Standing at the level of the case's underside, this stop keeps the battery case of a classroom robot car from sliding forward onto two slotted measuring discs. In mm from the axle's midpoint, y rearward, the case's front face is at y 19.5; the stop is clamped by two M3 screws at (±12, 15.7), and cable-tie holes in the deck end at y 11. The discs stand at x ±32. The case weighs 1.2 N and can rise 8 mm before it meets the deck above, and must still be stopped then. The maker builds 2,000 cars a year, with no product tooling.

To stop a case that has risen 8 mm, the stop must be higher than that. Three plies of 3.5 mm acrylic make 10.5 mm, which leaves 2.5 mm of overlap at full lift. Plies cut by laser from sheet need no mould, and a taller single block would need another stock.

Each ply is a 40 x 6.8 mm bar. Its rear edge stops 0.4 mm short of the case so that the case drops in freely; its front edge, at y 12.3, leaves the tie holes open. The ends at x ±20 stay 11 mm inside the discs.

The 3.2 mm screw holes lie on the bar's centre line, with 1.8 mm of acrylic on each side. That is thin, but it holds, even when a raised case meets the top ply alone. The hardest push comes when the car runs into a wall at its top speed of 0.7 m/s (66 mm wheels at 200 rpm): if it stops within 1 mm, which is assumed, the 0.12 kg case pushes with about 30 N, 25 times its weight. With all of that at one end of the ply, 8 mm beyond a screw, 240 N mm on the 24 mm³ section modulus left at the hole gives 10 MPa, against about 70 MPa for acrylic.

CAD program (FreeCAD, mm):

```python
"""One of the front stop's three plies; x and y count from the axle's midpoint, z from the ply's underside."""

import FreeCAD as App
import Part
from FreeCAD import Vector

SIDES = (1, -1)  # left, right
M3_HOLE = 3.2
SHEET = 3.5  # every acrylic piece
CASE_FRONT = 19.5
CASE_PLAY = 0.4
FRONT_BAR = (40, 12.3, 23.5)
FRONT_STOP_X = 12
FRONT_STOP_Y = (FRONT_BAR[1] + CASE_FRONT - CASE_PLAY) / 2


def holes(d, at):
    """Round holes through the sheet."""
    return [Part.makeCylinder(d / 2, SHEET, Vector(x, y, 0)) for x, y in at]


def strip(width, y0, y1, corner):
    """A rounded bar across the middle."""
    bar = Part.makeBox(width, y1 - y0, SHEET, Vector(-width / 2, y0, 0))
    upright = [e for e in bar.Edges if e.BoundBox.ZLength > SHEET / 2]
    return bar.makeFillet(corner, upright)


def pair(x, y):
    return [(side * x, y) for side in SIDES]


stop = strip(FRONT_BAR[0], FRONT_BAR[1], CASE_FRONT - CASE_PLAY, 1)
stop = stop.cut(holes(M3_HOLE, pair(FRONT_STOP_X, FRONT_STOP_Y)))

result = stop
Part.show(result)
```
